A bench-top gas grill stands on a welded base, and this is the base's right-hand side member; 300 are needed a year. Measured back from the base's front and up from the member's underside, it meets three 25 mm square cross members at 100, 385 and 625 mm, the back wall's face at 714.2 mm, and, at 130 and 660 mm, nuts welded to its underside for M8 levelling feet, whose studs reach 18 mm up. The side wall lies against its outer face, with 4.5 mm holes at 105, 403, 559 and 700 mm, 17 mm up, for 4.2 mm sheet screws. A drain pipe crosses above it at 186 mm, with its underside 26.4 mm up. If the grill's centre foot is slack, 850 N comes down at 385 mm. Fat and wash water reach it.

The drain pipe caps the height at 26.4 mm and the cross members are 25 mm square, so a 25 mm square tube suits both. I check it between the feet, 530 mm apart: 850 N x 255 x 275 / 530 = 112 N m. With a 1.5 mm wall the section modulus is 1,000 mm³, which gives 112 MPa. Stainless 304 carries that and needs no paint under wash water.

The tube is stock, sawn to 639 mm so that it ends at the back wall, and drilled in a jig. Four 3.3 mm holes in the outer face are core holes for the sheet screws, which cut their thread in the 1.5 mm wall. Two 9 mm holes in the underside let the M8 studs up into the hollow. Everything else is welded on, so the tube needs no other features. Left open, its front end would let fat and wash water into a hollow that nobody can clean, so a cap 25 mm square and 1.2 mm thick is welded tight over that end. The weld is ground flush on the outer face, where the side wall lies.

CAD program (FreeCAD, mm):

```python
"""Right frame tube, where it stands in the base: y runs back from the base's front, z up from the bench, 20 mm below the tube's underside."""

import FreeCAD as App
import Part
from FreeCAD import Vector

X, Y, Z = Vector(1, 0, 0), Vector(0, 1, 0), Vector(0, 0, 1)

THIN = 0.8
WALL = 1.2
TUBE_R = 2  # corner radius of the box tubes
CLEAR = {3: 3.4, 4: 4.5, 5: 5.5, 6: 6.6, 8: 9}  # ISO 273 medium
PILOT = 3.3
BASE_W, BASE_D, BASE_Z = 720, 715, 20
FRAME, FRAME_WALL, FRAME_Y = 25, 1.5, 75  # welded frame
LONG_X = BASE_W - WALL - FRAME / 2
FOOT_Y = (130, 660)
WALL_SCREW_Z = 37
RIGHT_SCREWS = [Vector(BASE_W, y, WALL_SCREW_Z) for y in (105, 403, 559, 700)]


def holes(points, way, d, depth):
    """Holes from points, depth deep along way."""
    return [Part.makeCylinder(d / 2, depth, point, way) for point in points]


def rounded_bar(size, radius, y0, y1):
    """A square bar along the tube's axis from y0 to y1, its long edges rounded."""
    corner = Vector(LONG_X - size / 2, y0, BASE_Z + FRAME / 2 - size / 2)
    bar = Part.makeBox(size, y1 - y0, size, corner)
    long_edges = [e for e in bar.Edges if abs(e.tangentAt(e.FirstParameter).dot(Y)) > 0.9]
    return bar.makeFillet(radius, long_edges)


# front cap, welded tight and ground flush on the outer face
outside = rounded_bar(FRAME, max(TUBE_R, FRAME_WALL + 0.5), FRAME_Y - WALL, BASE_D - THIN)
# the hollow starts behind the cap and runs out of the open back end
inside = rounded_bar(FRAME - 2 * FRAME_WALL, max(TUBE_R - FRAME_WALL, 0.5), FRAME_Y, BASE_D + 1)
tube = outside.cut(inside)

tube = tube.cut(holes(RIGHT_SCREWS, -X, PILOT, 5))
tube = tube.cut(holes([Vector(LONG_X, y, BASE_Z) for y in FOOT_Y], Z, CLEAR[8], 3))

result = tube
Part.show(result)
```
